Design a ward robot's front torso shell, 1,500 a year. Measure up from the floor, out from the middle, ahead of the back shell's seam.

- Frame: four M4 screws from behind, 60 out, 41 ahead, 515 and 575 up.
- Back shell: screws at 118 out, 701 up and 88.5 out, 476 up, seated 20 ahead.
- Screen opening: 155 x 87, middle 82 ahead, 650 up, leaning back 19 degrees.
- Round lamp lens: 58 across, 544 up; board 93 ahead, screws 36 out.
- Camera: 8 across, 707 up, with a microphone 14.5 out on each side; board 61 ahead, screws 22 out.
- Card and audio sockets: left flank, 71 and 72.5 ahead, 534 and 545 up; board 70 ahead, screws 62 out, 530 and 546 up.
- Leg tubes: 25.4 across, 60 out, on the seam, from below.
- Leg shells: their tops are saddles of radius 63 about a crosswise line on the seam, 523 up.
- Arms: each butts 125 out, 27 ahead, 646 up, on a face turned 37 degrees down and 36 outward; its 1.52 steel strap enters there.
- Collar: on top at 727, rising 5 degrees rearward.

About 20 N on the chest tips the robot.

Almost everything on this shell faces forward, so I mould it in white ABS with 2.5 mm walls and draw it forward. Screen, lamp and camera openings are all cut along that pull, even though the screen's face leans. Only the card and audio ports lie across it, and one slide in the left flank forms both.

The frame lies far behind the belly, so four posts about 55 mm long reach back to it. Each is 9 mm across, with a heat-set M4 insert, because these screws come out for service. A rib 20 mm wide runs across each post to stiffen it, with 0.6 mm radii at its roots.

Smaller bosses carry the lamp, camera and card boards directly, which saves brackets. Two ribs on each flank stand 3 mm past the seam to line up the back shell, whose screws need play. Its screw seats let it shift 0.35 mm, so the ribs' tips stand only 0.15 mm inside its wall; at 0.7 mm they would never touch it. The smooth shoulders are part of the shell, with a flat facet where each arm sits and a slot for its steel strap.

CAD program (CadQuery, mm):

```python
"""Torso front."""

import math
import cadquery as cq

X, Y, Z = cq.Vector(1, 0, 0), cq.Vector(0, 1, 0), cq.Vector(0, 0, 1)
SIDES = (1, -1)  # left, right
VALLEY, RIDGE = -1, 1
WALL = 2.5
DRAFT = 1.5
RIB_DRAFT = 0.6
CORNER_R = WALL / 2
ROOT_R = 0.6  # a quarter of the wall, at the roots of the posts
LENS_LEAD_IN = 0.7  # behind the lamp lens' opening; it clears the corner at the lens' flange
GROOVE_W, GROOVE_DEPTH = 0.8, 0.5
PAST = 1.0  # bodies start this far behind their parting
BOSS_D = 6.0
PILOT_D = 2.3
SMALL_BOSS_D, SMALL_PILOT_D = 4.6, 1.7  # for 2.2 thread-forming screws
INSERT_BOSS_D, INSERT_HOLE_D, INSERT_LENGTH = 9.0, 5.0, 6.0  # M4 heat-set inserts
SHEET = 1.52
HAND_Y = -210
HAND_Z = 472
LEG_X = 60
CHEST = [(466, 84, 78), (490, 89, 95), (535, 91, 102), (546, 92, 103), (556, 95, 104), (600, 96, 114), (650, 96, 99), (700, 95, 82), (716, 92, 72), (730, 86, 63)]
CHEST_FULL = 6
COLLAR = [(636, 66, 48), (660, 72, 54), (677, 76, 59), (694, 80, 67), (705, 83, 72), (713, 84, 75), (720, 85, 79), (727, 85, 82), (745, 85, 84)]
COLLAR_FULL = 2.2
TORSO_Z0, TORSO_Z1, COLLAR_Z, COLLAR_TILT = 475, 722, 727, 5
SCREEN_W, SCREEN_H, SCREEN_Y, SCREEN_Z, SCREEN_TILT = 155, 87, -82, 650, 19
BELLY_Y, LIGHT_Z, LIGHT_D, LIGHT_GAP, RING_D, RING_Y = -100, 544, 58, 0.3, 94, -105
CAMERA_Z, CAMERA_D, MIC_X = 707, 8, 14.5
PINHOLE_D = 1.6
CHEST_PINHOLE_Z = 718
WAIST_Z, WAIST_X = 552, 73  # a line on each flank, from there outward
SHOULDER_X, SHOULDER_Z, SHOULDER_RX, SHOULDER_R = 112, 671, 44, 53
HIP_X, HIP_Z, HIP_HALF, HIP_DEPTH, HIP_R, HIP_BOTTOM = 56, 494, (42.5, 44), 51, 62, 461
CROTCH_Z, CROTCH_HALF, CROTCH_DEPTH = 486, (11.5, 31), 81
ARM_X = 125
ARM_WAY = cq.Vector(0, HAND_Y, HAND_Z - SHOULDER_Z).normalized()
ARM_SEAT = 37
ARM_SEAT_SKEW = 28
TUBE_D = 25.4
UPRIGHT_FRONT = -38
FRONT_SCREW_X = 60
FRONT_SCREW_Z = (515, 575)
POST_RIB_W = 20  # across each post that holds the chest to the frame
FRAME_FRONT = UPRIGHT_FRONT - 2 * SHEET
SHOULDER_SCREW, HIP_COVER_SCREW = (118, 701), (88.5, 476)
CAMERA_Y, CAMERA_SCREW_X = -61, 22
LIGHT_BOARD_Y = -93
LIGHT_SCREW_X = 36
CARD_Y = -70
CARD_SCREWS = [(62, 530), (62, 546)]
CARD_MOUTH, CARD_HOLDER = (87.3, 534), (14, 13, 1.8)  # push-push microSD holder: x and z of its mouth, which lies in the skin
AUDIO_MOUTH = (88.2, 545)
AUDIO_NOSE_D = 5


def tan(degrees):
    return math.tan(math.radians(degrees))


def peg(at, way, d, length, draft=0.0):
    """A round post or hole, d across where it starts, that widens along its way by the draft."""
    if not draft:
        return cq.Solid.makeCylinder(d / 2, length, cq.Vector(at), way)
    return cq.Solid.makeCone(d / 2, d / 2 + length * tan(draft), length, cq.Vector(at), way)


def slab(at, way, across, size, length, draft=0.0):
    """The same with a rectangular section; its first size lies across."""
    (w, h), grow = size, length * tan(draft)
    plane = cq.Plane(cq.Vector(at), across, across.cross(way))
    wedge = cq.Solid.makeWedge(w, length, h, -grow, -grow, w + grow, h + grow)
    return wedge.translate(cq.Vector(-w / 2, 0, -h / 2)).moved(cq.Location(plane))


def beyond(plane, reach=900):
    """All that lies on the side to which the plane points."""
    return slab(plane.origin, plane.zDir, plane.xDir, (2 * reach, 2 * reach), reach)


def depth_to(solid, at, way):
    """How far a ray from inside a solid runs before it meets the solid's skin."""
    ray = cq.Edge.makeLine(at, at + way * 200).intersect(solid)
    runs = [(end.Center() - at).dot(way) for end in ray.Vertices()]
    return min(run for run in runs if run > 0.01)


def flowing(rows):
    """A curve through the rows that never overshoots them, as a function of their first column."""
    stations = [row[0] for row in rows]
    rates = [[(b - a) / (q[0] - p[0]) for a, b in zip(p[1:], q[1:])] for p, q in zip(rows, rows[1:])]
    slopes = [rates[0], *([2 * a * b / (a + b) if a * b > 0 else 0 for a, b in zip(p, q)] for p, q in zip(rates, rates[1:])), rates[-1]]

    def at(station):
        k = max(i for i in range(len(rows) - 1) if i == 0 or stations[i] <= station)
        h = stations[k + 1] - stations[k]
        t = min(max((station - stations[k]) / h, 0), 1)
        return [(1 + 2 * t) * (1 - t) ** 2 * a + t * (1 - t) ** 2 * h * p + t * t * (3 - 2 * t) * b + t * t * (t - 1) * h * q
                for a, b, p, q in zip(rows[k][1:], rows[k + 1][1:], slopes[k], slopes[k + 1])]

    return at


def arch(half, depth, full, spans=14):
    """Half a section, from its right end over the crown to its left. full: 2 is an ellipse, 6 nearly square."""
    lean = depth * tan(DRAFT)
    turns = [k * math.pi / 400 for k in range(401)]
    rises = [abs(math.sin(t)) ** (2 / full) if 0 < k < 400 else 0 for k, t in enumerate(turns)]
    fine = [cq.Vector((half - lean * r) * math.copysign(abs(math.cos(t)) ** (2 / full), math.cos(t)), depth * r, 0) for t, r in zip(turns, rises)]
    run = [0]
    for a, b in zip(fine, fine[1:]):
        run.append(run[-1] + (b - a).Length)
    points, i = [fine[0]], 0
    for k in range(1, spans):
        s = run[-1] * k / spans
        while run[i + 1] <= s:
            i += 1
        points.append(fine[i] + (fine[i + 1] - fine[i]) * ((s - run[i]) / (run[i + 1] - run[i])))
    points.append(fine[-1])
    ways = [cq.Vector(-lean, way * depth, 0).normalized() * (run[-1] / spans) for way in (1, -1)]
    return cq.Edge.makeSpline(points, tangents=ways, parameters=list(range(spans + 1)), scale=False)


def upright_half(rows, full, inset, step):
    """The front half of a body, lofted through rows (z, half width, depth). With an inset: the room inside, open at both ends."""
    curve, behind = flowing(rows), PAST + inset / 2
    first, last = rows[0][0] - inset / 2, rows[-1][0] + inset / 2
    count, sections = round((rows[-1][0] - rows[0][0]) / step), []
    for k in range(count + 1):
        station = first + (last - first) * k / count
        near = [(curve(station + inset * j / 8), inset * math.sqrt(1 - (j / 8) ** 2)) for j in range(-8, 9)]
        half, depth = min(r[0] - e for r, e in near), min(r[1] - e for r, e in near)
        plane = cq.Plane(cq.Vector(0, behind, station), X, -Z)
        base = cq.Edge.makeLine(cq.Vector(-half, 0, 0), cq.Vector(half, 0, 0))
        sections.append(cq.Wire.assembleEdges([arch(half, depth + behind, full), base]).moved(cq.Location(plane)))
    return cq.Solid.makeLoft(sections)


def oval(a, b, full=2.0):
    turns = [k * math.pi / 12 for k in range(24)]
    radii = [(abs(math.cos(t)) ** full + abs(math.sin(t)) ** full) ** (-1 / full) for t in turns]
    points = [cq.Vector(a * r * math.cos(t), b * r * math.sin(t), 0) for t, r in zip(turns, radii)]
    return cq.Wire.assembleEdges([cq.Edge.makeSpline(points, periodic=True, parameters=list(range(25)))])


def pillow(at, half, depth, full, crown, inset, top=0.3):
    """A bulge to the front: ovals that shrink to a small flat top. crown: 2 is a dome, 4 nearly a box."""
    behind, sections = PAST + inset / 2, []
    end = math.atan2((1 - top**crown) ** (1 / crown), top)
    for k in range(9):
        t = end * k / 8
        r = (math.cos(t) ** crown + math.sin(t) ** crown) ** (-1 / crown)
        rise = (depth - inset + behind) * r * math.sin(t) / (1 - top**crown) ** (1 / crown)
        a, b = ((size - inset - rise * tan(DRAFT)) * r * math.cos(t) for size in half)
        plane = cq.Plane(cq.Vector(at) - Y * (rise - behind), X, -Y)
        sections.append(oval(a, b, full).moved(cq.Location(plane)))
    return cq.Solid.makeLoft(sections)


def side_profile(points, inset, half=200):
    """A profile of (y, z, corner radius), drawn right across the robot."""
    profile = cq.Workplane("YZ", origin=(-half, 0, 0)).polyline([p[:2] for p in points]).close()
    if inset:
        profile = profile.offset2D(-inset, "intersection")
    body = profile.extrude(2 * half)
    for y, z, radius in points:
        if radius:
            body = body.edges("|X").edges(cq.selectors.NearestToPointSelector((0, y, z))).fillet(radius - inset)
    return body


COLLAR_RIM = cq.Plane(cq.Vector(0, 0, COLLAR_Z), X, cq.Vector(0, -tan(COLLAR_TILT), 1))
ARM_UP = ARM_WAY.cross(X)


def arm_seat(inset=0):
    """The facet of the left shoulder on which the arm sits, pointing at the arm."""
    way = (ARM_WAY + X * tan(ARM_SEAT_SKEW)).normalized()
    return cq.Plane(cq.Vector(ARM_X, 0, SHOULDER_Z) + ARM_WAY * ARM_SEAT - way * inset, ARM_UP, way)


def hip_barrel(inset):
    """The round underside of the hips, which lies in a saddle on each leg."""
    middle = cq.Vector(0, 0, HIP_BOTTOM + HIP_R)
    return peg(middle - X * 150, X, 2 * (HIP_R - inset), 300).rotate(middle, middle + X, 180)


def torso_form(inset):
    """Chest, collar, shoulders and hips; the chest light's ring in front."""
    crease, brow = SCREEN_Z + (BELLY_Y - SCREEN_Y) / tan(SCREEN_TILT), TORSO_Z1 - 5
    outline = [(20, TORSO_Z0 - 1, 0), (20, TORSO_Z1 + 1, 0), (SCREEN_Y + (brow - SCREEN_Z) * tan(SCREEN_TILT), brow, 16), (BELLY_Y, crease, 20), (BELLY_Y, 515, 40), (-84, TORSO_Z0 + 4, 14)]
    shoulder = (
        cq.Workplane("XY", origin=(SHOULDER_X, PAST, SHOULDER_Z))
        .ellipseArc(SHOULDER_RX - inset, SHOULDER_R - inset, 0, 180, startAtCurrent=False)
        .close()
        .revolve(360, (0, 0, 0), (1, 0, 0))
        .cut(beyond(arm_seat(inset)))
    )
    hip = (
        cq.Workplane(obj=pillow((HIP_X, 0, HIP_Z), HIP_HALF, HIP_DEPTH, 4, 3.2, inset))
        .intersect(hip_barrel(inset))
        .translate(Y * 0.3)
    )
    return (
        cq.Workplane(obj=upright_half(CHEST, CHEST_FULL, inset, 8))
        .intersect(side_profile(outline, inset))
        .union(upright_half(COLLAR, COLLAR_FULL, inset, 4).translate(Y * 0.2))
        .union(shoulder)
        .union(shoulder.mirror("YZ"))
        .union(hip)
        .union(hip.mirror("YZ"))
        .union(pillow((0, 0.6, CROTCH_Z), CROTCH_HALF, CROTCH_DEPTH, 2.5, 2.6, inset))
        .union(peg((0, RING_Y + inset, LIGHT_Z), Y, RING_D - 1.3 * inset, 24, 24))
    )


def hollowed(outer, room, inside):
    """An outer form less its room, ending at the seam. The bosses and ribs inside stop at the wall, and may stand past the seam."""
    air = room.fuse(beyond(cq.Plane(cq.Vector(0, 0, 0), X, Y), 1200)).cut(*inside)
    return outer.fuse(beyond(cq.Plane(cq.Vector(0, 0.3, 0), X, Y), 1000)).cut(air)


def creases(form, kind, where):
    """The valleys or the ridges in which two faces of a form meet, as far as their middles lie there."""
    found = []
    for edge in form.Edges():
        if edge.Length() < 0.01 or not where(edge.positionAt(0.5)):
            continue
        faces = edge.ancestors(form, "Face").Faces()
        if len(faces) != 2:
            continue
        at = edge.positionAt(0.5)
        one, other = (face.normalAt(at) for face in faces)
        inward = one.cross(edge.tangentAt(0.5))  # from the edge into the first face, or out of it
        rise = inward.dot(other)
        if abs(rise) > 0.05:
            ahead, back = (faces[0].distance(cq.Vertex.makeVertex(*(at + inward * step).toTuple())) for step in (0.05, -0.05))
            if kind * (rise if ahead < back else -rise) < 0:
                found.append(edge)
    return found


def blended(form, kind, radius, where):
    """The form with those creases rounded."""
    solid = form.solids().val()
    return solid.fillet(radius, creases(solid, kind, where))


def boss(at, way, d=BOSS_D, length=100):
    return peg(at, way, d, length, RIB_DRAFT)


def pilot(room, at, way, d=PILOT_D):
    """The cored hole of a boss, down to the wall."""
    return peg(at - way, way, d + 0.1, min(depth_to(room, at, way) + 0.5, 11 * d), -RIB_DRAFT)


def insert_hole(at, way, depth):
    """A straight seat for the insert, and the cored hole under it."""
    return peg(at - way, way, INSERT_HOLE_D, INSERT_LENGTH + 1.5).fuse(peg(at, way, INSERT_HOLE_D - 0.1, depth - 0.5, -RIB_DRAFT))


def rib(at, way, across, length, depth=100, thickness=1.2):
    return slab(at, way, across, (length, thickness), depth, RIB_DRAFT)


FRONT_POSTS = [cq.Vector(hand * FRONT_SCREW_X, FRAME_FRONT, z) for hand in SIDES for z in FRONT_SCREW_Z]
SHELL_JOINTS = [cq.Vector(hand * x, -20, z) for x, z in (SHOULDER_SCREW, HIP_COVER_SCREW) for hand in SIDES]
LIGHT_POSTS = [cq.Vector(hand * LIGHT_SCREW_X, LIGHT_BOARD_Y, LIGHT_Z) for hand in SIDES]
CAMERA_POSTS = [cq.Vector(hand * CAMERA_SCREW_X, CAMERA_Y, CAMERA_Z) for hand in SIDES]
CARD_POSTS = [cq.Vector(x, CARD_Y, z) for x, z in CARD_SCREWS]


def tube_notches():
    return [peg((hand * LEG_X, 0, HIP_BOTTOM - 6), Z, TUBE_D + 1, 16) for hand in SIDES]


def card_ports():
    """In the left flank; the card's holder and the socket's nose reach through them to the skin."""
    _, width, height = CARD_HOLDER
    return [slab((83.3, CARD_Y - height / 2, CARD_MOUTH[1]), X, Z, (width + 0.4, height + 0.4), 120), peg((83.3, CARD_Y - AUDIO_NOSE_D / 2, AUDIO_MOUTH[1]), X, AUDIO_NOSE_D + 0.3, 120)]


def waist_lines():
    floor = upright_half(CHEST, CHEST_FULL, GROOVE_DEPTH, 8)
    return [slab((hand * WAIST_X, 0, WAIST_Z), X * hand, Y, (240, GROOVE_W), 30).cut(floor) for hand in SIDES]


def torso_skin():
    """Shoulders, collar, hips, crotch and ring run into the chest with a radius."""
    return blended(torso_form(0), VALLEY, CORNER_R, lambda at: at.y < 0)


def torso_room():
    """Rounded behind each edge of the skin."""
    return blended(torso_form(WALL), RIDGE, CORNER_R, lambda at: at.y < 0 and at.z < COLLAR_Z)


room = torso_room()
inside = [boss(at, -Y, INSERT_BOSS_D) for at in FRONT_POSTS] + [rib(at - Y * 8, -Y, X, POST_RIB_W) for at in FRONT_POSTS]
inside += [boss(at, -Y) for at in SHELL_JOINTS + LIGHT_POSTS + CARD_POSTS] + [boss(at, -Y, SMALL_BOSS_D) for at in CAMERA_POSTS]
for hand in SIDES:  # ribs to locate the rear shell; their tips stand 0.15 inside its wall, and its screw seats let it shift 0.35
    for z in (590, 612):
        inside.append(rib((hand * 99, -0.5, z), -Y, X, 22, 95, 1.4).fuse(slab((hand * 91.15, 3, z), -Y, X, (4, 1.1), 6, RIB_DRAFT)))
holes = [insert_hole(at, -Y, depth_to(room, at, -Y)) for at in FRONT_POSTS] + [pilot(room, at, -Y) for at in SHELL_JOINTS + LIGHT_POSTS + CARD_POSTS]
holes += [pilot(room, at, -Y, SMALL_PILOT_D) for at in CAMERA_POSTS]
holes.append(peg((0, RING_Y + WALL - LENS_LEAD_IN - LIGHT_GAP, LIGHT_Z), Y, LIGHT_D, 2 * LENS_LEAD_IN, 45))
seat = arm_seat().origin

screen = (
    cq.Workplane("XZ", origin=(0, -55, 0))
    .moveTo(0, SCREEN_Z)
    .rect(SCREEN_W, SCREEN_H * math.cos(math.radians(SCREEN_TILT)))
    .extrude(60)
    .edges("|Y")
    .fillet(1.5)
)
openings = (
    cq.Workplane("XZ", origin=(0, -55, 0))
    .moveTo(0, LIGHT_Z)
    .circle(LIGHT_D / 2 + LIGHT_GAP)
    .moveTo(0, CAMERA_Z)
    .circle(CAMERA_D / 2 + 0.1)
    .moveTo(MIC_X, CAMERA_Z)
    .circle(1)
    .moveTo(-MIC_X, CAMERA_Z)
    .circle(1)
    .moveTo(0, CHEST_PINHOLE_Z)
    .circle(PINHOLE_D / 2)
    .extrude(60)
)

shell = hollowed(torso_skin(), room, inside).clean().cut(beyond(COLLAR_RIM)).clean()
shell = shell.cut(*holes, *tube_notches(), *card_ports()).clean().cut(*waist_lines()).clean()
front = cq.Workplane(obj=shell).cut(screen).cut(openings)
for hand in SIDES:
    front = front.cut(slab((hand * ARM_X, seat.y + 16, seat.z + 1), -Y, X, (SHEET + 1, 18), 32))
roots = creases(front.val(), VALLEY, lambda at: any(INSERT_BOSS_D / 2 < math.hypot(at.x - post.x, at.z - post.z) < POST_RIB_W / 2 + 1 for post in FRONT_POSTS))

result = front.newObject(roots).fillet(ROOT_R)
```
